This is the right half of a mirror-bright motorcycle rider for a toy quadcopter, split on the craft's mid-plane. Take as the datum the level 0.2 mm above the seat face at the middle of the seat's socket; the face falls by 4° toward the rear. The socket is a 3.2 mm bore, up to 3 mm deep. The handlebar's grip, 3.5 mm over its ribs, runs crosswise 33.5 mm ahead and 4.85 mm up, and ends 14.6 mm from the mid-plane. The left half brings two pins, 1.3 mm thick and 1.8 mm long, at 22.1 mm ahead and 19.85 up, and at 9.5 ahead and 10.25 up. The leg passes a seat that is about 16 mm wide from the mid-plane at 12 mm below the datum. Nothing may stand over 35 mm above it. A pull of 10 N on the rider must not part him from the craft. Mass matters in flight. The yearly need is 100,000.

A bright skin at low mass suggests ABS, injection moulded and then vacuum-metallised. Splitting the figure on the mid-plane lets chest and helmet be hollow, with walls of about 1.4 and 1.7 mm. Shoulder and thigh are cored too, because thick plastic would sink and show in the chrome. Left solid, the upper arm below the shoulder, the forearm, the glove's cuff, the shin and the boot would be up to 4.5 mm thick, the chin bar 3.3 mm and the roots of the two pin bosses 3.5 mm. So drafted hollows core the limbs from their inner sides, and the chin bar from within the helmet, to walls of 1.1 to 2.3 mm, mostly about 1.5. The pin holes run on to 1.8 mm from the helmet's skin and 1.5 mm from the chest's. Over the grip a slot in the groove's roof thins the glove, and takes cement.

Half of a 3 mm peg, 2.75 mm long, goes into the seat's socket. Under the glove a groove, 3.7 mm wide and open below, lies over the ribbed grip with 0.2 mm for cement. Seat and hand share a pull through their cement, whose hold on the chrome needs a test.

Two bosses take the left half's pins in 1.5 mm holes, 5.5 and 5 mm deep, so that the pins cannot bottom before the halves meet. Armpit, groin, the back of the knee and the instep are filled, because they would be undercuts. The helmet's top stands 26.7 mm above the datum.

The part in CadQuery (millimetres):

```python
"""Rider right. x is the craft's right, y is forward and z is up; the brief's datum, over the socket's middle, lies at y = -14.5, z = 60.55."""

import math
import cadquery as cq

SIDES = (-1, 1)
DRAFT = 1
GLUE_GAP = 0.2  # on a diameter
FAR = 130  # beyond every piece
GRIP_Y = 19
GRIP_Z = 65.4
GRIP_RIB_D = 3.5
HELMET, HELMET_R, RIDER_WALL = (0, 7.6, 79.9), 7.3, 1.4
CHIN_BAR, CHIN_BAR_R, VISOR_DEPTH, VISOR_PIVOT = (0, 10.4, 76.6), 4.6, 0.6, (7, 78.8, 2.6)  # pivot: y, z, diameter
VISOR = [(8.9, 77.6), (11, 76.7), (17, 76.4), (17, 80.9), (8.9, 80.5)]  # y, z
BROW, BROW_H = [(8.6, 80), (17, 80.4), (17, 82.1), (8.6, 81.3)], 0.25  # y, z of the ridge over the visor
BACK = cq.Vector(0, -math.sin(math.radians(24)), math.cos(math.radians(24)))  # the torso's sections lean so
BELT = (-11.6, 67.3, 6.4, 4.55, 1.4)  # y, z, half width, half depth, breadth
TORSO = [(-20.9, 64.1, 2.6, 1.6), (-19.9, 64.6, 5.2, 3.5), (-17.2, 65.5, 6.8, 4.7), (-13.5, 66.5, 6.5, 4.5), (-10, 68.1, 5.8, 4.0),
         (-6, 70.3, 6.3, 4.4), (-2, 72.3, 7.1, 4.7), (1.2, 73.8, 7.1, 4.2), (3.4, 75, 5.4, 3.1), (4.6, 75.7, 2.7, 1.6)]  # y, z, half width, half depth
TORSO_ROOM_ENDS = [(-19.6, 64.8, 2.4, 1.4), (2.8, 74.7, 2.4, 1.4)]
SHOULDER, ELBOW, WRIST, KNUCKLE = (6.3, 1.0, 73.4), (11, 5.4, 67.7), (10.4, 14, 68.2), (10.6, 19.2, 67.7)
HIP, KNEE, ANKLE, TOE = (5, -15.4, 65.4), (12.6, -4.6, 61), (17, -12.8, 53.1), (19.3, -8.4, 49.5)
LIMBS = {  # from, to, half depths along it, and the most that it is half thick across the craft
    "upper arm": (SHOULDER, ELBOW, (3.1, 3.0, 2.6, 2.3), 2.7),
    "forearm": (ELBOW, WRIST, (2.6, 2.5, 2.2, 1.8), 2.25),
    "glove": ((10.4, 14.2, 68.2), KNUCKLE, (2.25, 1.85, 2.2, 2.25), 2.25),
    "thigh": (HIP, KNEE, (3.7, 3.7, 3.3, 2.7), 3.3),
    "shin": (KNEE, ANKLE, (3.0, 2.5, 2.9, 2.5, 2.1), 2.25),
    "boot": (ANKLE, TOE, (2.4, 2.3, 1.9, 1.5), 2.2)}
RIDER_PEG_Y, RIDER_PEG_D, RIDER_PEG_BOSS_D, RIDER_PEG_Z, RIDER_SEAT_Z = -14.5, 3, 4.4, 57.8, 60.55
RIDER_PINS, RIDER_PIN_D, RIDER_PIN_HOLES, RIDER_BOSS_D = [(7.6, 80.4), (-5, 70.8)], 1.3, (5.5, 5.0), 3.5  # y, z; the holes' depths keep their roots from sinking
HOLLOWS = [  # they open toward the mid-plane and keep the chromed walls near 1.5: from, to, and half depth at each end
    ((7, 1, 73.4), (8.4, 2.3, 71.7), 1.2, 1.0),  # upper arm, from within the chest
    ((9.65, 3.7, 69.9), (11.5, 5.4, 67.7), 1.2, 0.9),  # upper arm, below the chest's wall
    ((11.6, 5, 67.7), (10.6, 16.6, 68.2), 1.1, 0.4),  # forearm and cuff
    ((10.5, 18.4, 67.7), (10.5, 19.6, 67.7), 0.8, 0.8),  # glove, open to the grip's groove
    ((12.7, -4, 61.6), (17.6, -13.2, 52.7), 1.3, 0.9),  # shin
    ((17.3, -13.2, 53.4), (19.3, -8.8, 49.9), 0.9, 0.4),  # boot
    ((1.6, 10.5, 76.4), (1.6, 12.1, 74.5), 1.0, 1.0)]  # chin bar, from within the helmet


def lean(height, angle=DRAFT):
    return height * math.tan(math.radians(angle))


def prism(points, half):
    """A polygon drawn on the mid-plane and run through it both ways."""
    return cq.Workplane("YZ").polyline(points).close().extrude(half, both=True)


def cone(x, y, z, r0, r1, length, way=1):
    """A cone along x, from radius r0 to r1."""
    return cq.Solid.makeCone(r0, r1, length, cq.Vector(x, y, z), cq.Vector(way, 0, 0))


def oval(centre, across, half_x, half_across, full=2.0):
    """A section that holds the x direction; the higher full is, the squarer."""
    def bend(v):
        return math.copysign(abs(v) ** (2 / full), v) if abs(v) > 1e-9 else 0

    turns = [math.pi + k * math.pi / 6 for k in range(12)]
    points = [cq.Vector(centre) + cq.Vector(half_x * bend(math.cos(t)), 0, 0) + across * (half_across * bend(math.sin(t))) for t in turns]
    return cq.Wire.assembleEdges([cq.Edge.makeSpline(points, periodic=True, parameters=list(range(13)))])


def ball(centre, r):
    return cq.Workplane(cq.Plane(centre, (-1, 0, 0), (0, 0, 1))).sphere(r)


def torso(rows):
    return cq.Solid.makeLoft([oval((0, y, z), BACK, w, h, 2.6) for y, z, w, h in rows])


def trunk():
    """The right half of body and helmet."""
    pivot_y, pivot_z, pivot_d = VISOR_PIVOT
    belt_y, belt_z, belt_w, belt_h, breadth = BELT
    spine = cq.Vector(1, 0, 0).cross(-BACK)
    belt = oval(cq.Vector(0, belt_y, belt_z) - spine * (breadth / 2), BACK, belt_w, belt_h, 2.6)
    pivot = cq.Workplane("YZ", origin=(HELMET_R - 1, pivot_y, pivot_z)).circle(pivot_d / 2).extrude(1.2)
    peg_boss = cq.Workplane("XY", origin=(0, RIDER_PEG_Y, RIDER_SEAT_Z)).circle(RIDER_PEG_BOSS_D / 2).extrude(2)
    peg = (
        cq.Workplane("XY", origin=(0, RIDER_PEG_Y, RIDER_PEG_Z))
        .circle(RIDER_PEG_D / 2)
        .extrude(RIDER_SEAT_Z - RIDER_PEG_Z)
        .faces("<Z")
        .chamfer(0.3)
    )
    return (
        ball(HELMET, HELMET_R)
        .union(ball(CHIN_BAR, CHIN_BAR_R))
        .union(prism(BROW, 10).intersect(ball(HELMET, HELMET_R + BROW_H)))
        .cut(prism(VISOR, 10).cut(ball(HELMET, HELMET_R - VISOR_DEPTH)))
        .union(pivot)
        .union(torso(TORSO))
        .union(cq.Solid.extrudeLinear(cq.Face.makeFromWires(belt), spine * breadth))
        .union(peg_boss)
        .union(peg)
        .intersect(cq.Workplane("YZ").rect(2 * FAR, 2 * FAR).extrude(FAR))
    )


def limb_rows(name, inset=0.0):
    """Centre and half depth at stations along a limb, with both ends rounded."""
    start, end, radii = cq.Vector(LIMBS[name][0]), cq.Vector(LIMBS[name][1]), [r - inset for r in LIMBS[name][2]]
    way, cap = (end - start).normalized(), ((0.97, 0.25), (0.83, 0.56), (0.5, 0.87))
    first = [(start - way * (radii[0] * out), radii[0] * r) for out, r in cap]
    last = [(end + way * (radii[-1] * out), radii[-1] * r) for out, r in reversed(cap)]
    return [*first, *((start + (end - start) * (k / (len(radii) - 1)), r) for k, r in enumerate(radii)), *last]


def limb_across(name):
    return cq.Vector(1, 0, 0).cross(cq.Vector(LIMBS[name][1]) - cq.Vector(LIMBS[name][0])).normalized()


def limb(name):
    flat = min(1, LIMBS[name][3] / max(LIMBS[name][2]))
    return cq.Solid.makeLoft([oval(centre, limb_across(name), r * flat, r) for centre, r in limb_rows(name)])


def limb_outline(name, inset):
    """On the limb's middle plane."""
    rows, across = limb_rows(name, inset), limb_across(name)
    return cq.Wire.makePolygon([*(c + across * r for c, r in rows), *(c - across * r for c, r in reversed(rows))], close=True)


def torso_outline(inset):
    rows = [(cq.Vector(0, y, z), h - inset) for y, z, _, h in TORSO]
    return cq.Wire.makePolygon([*(c + BACK * h for c, h in rows), *(c - BACK * h for c, h in reversed(rows))], close=True)


def peg_boss_outline(inset):
    w = RIDER_PEG_BOSS_D / 2 - inset
    corners = ((-1, 0.2 + inset), (1, 0.2 + inset), (1, 3), (-1, 3))
    return cq.Wire.makePolygon([cq.Vector(0, RIDER_PEG_Y + u * w, RIDER_SEAT_Z + z) for u, z in corners], close=True)


def shadow(outline, inset, run):
    """An outline run along x, widening as it goes."""
    return cq.Solid.makeLoft([outline(inset), outline(inset - lean(abs(run))).translate(cq.Vector(run, 0, 0))], True)


def limb_shadow(name, inset, run):
    return shadow(lambda i: limb_outline(name, i), inset, run)


def hollow_outline(start, end, half_start, half_end, inset):
    """On the hollow's outer face."""
    a, b = cq.Vector(start), cq.Vector(end)
    way = (b - a).normalized()
    across = cq.Vector(1, 0, 0).cross(way).normalized()
    a, b, u, v = a + way * inset, b - way * inset, half_start - inset, half_end - inset
    return cq.Wire.makePolygon([a + across * u, b + across * v, b - across * v, a - across * u], close=True)


def hollow(*row):
    """Cores a limb from its inner side."""
    return shadow(lambda i: hollow_outline(*row, i), 0, -10)


def rider_room():
    """The hollows of a half: chest, helmet, shoulder and thigh."""
    chest = [TORSO_ROOM_ENDS[0], *((y, z, w - RIDER_WALL, h - RIDER_WALL) for y, z, w, h in TORSO[2:-2]), TORSO_ROOM_ENDS[1]]
    return (
        cq.Workplane(obj=torso(chest))
        .union(ball(HELMET, HELMET_R - RIDER_WALL - 0.3))
        .union(cone(-1, SHOULDER[1] - 0.5, SHOULDER[2] - 0.4, 1.7, 1.5, SHOULDER[0] + 1.4))
        .union(limb_shadow("thigh", 2.0, -16).translate(cq.Vector(0.6, 0, 0)))
    )


def rider_half():
    half = trunk()
    # armpit, groin, the back of the knee and the instep are filled
    half = half.union(cq.Workplane().newObject(
        [limb_shadow(name, -0.15, -15).intersect(shadow(torso_outline, -0.2, 15)) for name in ("upper arm", "thigh")]))
    half = half.union(cq.Workplane(obj=limb_shadow("thigh", -0.15, -15).intersect(shadow(peg_boss_outline, -0.1, 15))))
    half = half.union(cq.Workplane().newObject(
        [limb_shadow(outer, 0.1, -5).intersect(limb_shadow(inner, 0.1, 5)) for inner, outer in (("thigh", "shin"), ("shin", "boot"))]))
    for name in LIMBS:
        half = half.union(limb(name))
    half = half.cut(rider_room())
    for row in HOLLOWS:
        half = half.cut(hollow(*row))
    for way in SIDES:  # the glove closes over the grip
        palm = (GRIP_RIB_D + GLUE_GAP) / 2
        half = half.cut(cone(KNUCKLE[0], GRIP_Y, GRIP_Z, palm, palm + lean(4), 4, way))
    for y, z in RIDER_PINS:
        length = HELMET_R - RIDER_WALL if z > HELMET[2] else 5.6
        half = half.union(cone(0, y, z, RIDER_BOSS_D / 2, RIDER_BOSS_D / 2 + 0.1, length))
    return half


half = rider_half()
for (y, z), depth in zip(RIDER_PINS, RIDER_PIN_HOLES):
    hole = (RIDER_PIN_D + GLUE_GAP) / 2
    half = half.cut(cone(0, y, z, hole, hole - lean(depth, 0.5), depth))

result = half
```
